Upper half of the air distribution box on a training glove's wrist. The lower half has a 56 x 34 outline with 11 mm corners and meets yours at z = 0; y points to the fingers.

Inside sits an air chamber, 47 wide, from y = -3.3 to 4, reaching z = 5.7. Four tubes of 5 mm leave at the front, at x = ±6.5 and ±19.5, and must be free to flex. At the rear a 5 mm tube (x = -5), a 7 mm hose (x = 9) and a 2 mm wire bundle (x = 1.5) pass through. All lie on z = 0.

Two 2.2 mm screws come up at (±19, -9) through the lower half's floor, whose inner face is at z = -5.9, and end at z = -0.7. Round each is a collar of 4.9 bore, 1.5 high.

The hose may be tugged with 10 N. Sleeves brush over the box. 20,000 a year.

The screws stop below the joint, so the lid has to reach down to them. Two bosses, 4.6 mm across at their ends, run to the lower half's floor and enter its collars, which also locates the lid. The screws then enter them by 5.2 mm and, behind their 1.8 mm points, bite with full thread over 3.4 mm: enough for so lightly loaded a lid. The pilots run on upward to 1.8 mm below the top, which lessens the sink marks over the bosses' roots. The bosses' walls are 1.6 mm there, as thick as the top, so a faint mark may still show.

The lid is a shallow ABS moulding with 1.6 mm walls and stands 7.5 mm high, so the chamber clears its ceiling by 0.2 mm. The sides lean by 2 degrees and the top edge is rounded by 2 mm, so sleeves slide over it.

Half-round notches let the lines out. The front ones are 5.6 mm across, so those tubes can flex. At the rear, the hose's notch is 6.4 mm and the tube's 4.9 mm: closing the box grips both, and helps the hose to resist a tug.

CAD program (build123d, mm):

```python
"""Manifold lid."""

import math
from build123d import *

DRAFT, RIB_DRAFT = 1, 0.5
TUBE, HOSE = (5, 3.2), (7, 4.2)  # outside, bore as fitted
BOX_W, BOX_D, BOX_H, BOX_CORNER, BOX_WALL = 56, 34, 15, 11, 1.6
OUTLETS, THUMB_OUT, HOSE_IN, WIRE_IN = [13 * (k - 1.5) for k in range(4)], -5, 9, 1.5
BOX_SCREWS = [(-19, -9), (19, -9)]
WIRE_D = 2


def across(y=0, x=0, z=0):
    """A sketch plane square to Y; extruding it goes toward +Y."""
    return Plane((x, y, z), x_dir=(1, 0, 0), z_dir=(0, 1, 0))


def cone(r0, r1, length, at=Plane.XY):
    return Solid.make_cone(r0, r1, length, at) if r0 != r1 else Solid.make_cylinder(r0, length, at)


def grown(r, length, at, draft=RIB_DRAFT):
    """A boss or a core pin of radius r at its free end, which widens by its draft."""
    return cone(r, r + length * math.tan(math.radians(draft)), length, at)


def box_room(side, inset):
    """Half of the manifold box, above (1) or below (-1) the tubes' plane."""
    with BuildPart() as half:
        with BuildSketch():
            RectangleRounded(BOX_W - 2 * inset, BOX_D - 2 * inset, BOX_CORNER - inset)
        extrude(amount=side * (BOX_H / 2 - inset), taper=2 * DRAFT)
        fillet(half.faces().sort_by(Axis.Z)[-1 if side > 0 else 0].edges(), 2 - 0.9 * inset)
    return half.part


def box_notches():
    """Round cutters on the joint, half in each part of the box: loose for the front tubes and the wire bundle, tight for the rear tube and the hose."""
    rear = [(THUMB_OUT, TUBE[0] - 0.1), (HOSE_IN, HOSE[0] - 0.6), (WIRE_IN, WIRE_D + 0.3)]
    return [cone(TUBE[0] / 2 + 0.3, TUBE[0] / 2 + 0.3, 8, across(BOX_D / 2 - 5, x)) for x in OUTLETS] + [cone(d / 2, d / 2, 6, across(-BOX_D / 2 - 2, x)) for x, d in rear]


floor = BOX_WALL - BOX_H / 2
with BuildPart() as lid:
    add(box_room(1, 0))
    add(box_room(1, BOX_WALL), mode=Mode.SUBTRACT)
    for x, y in BOX_SCREWS:
        add(grown(2.3, 0.5 - 2 * floor, Plane((x, y, floor))))
        add(cone(0.9, 0.77, -2 * floor - 0.2, Plane((x, y, floor))), mode=Mode.SUBTRACT)
    add(box_notches(), mode=Mode.SUBTRACT)

result = lid.part
```
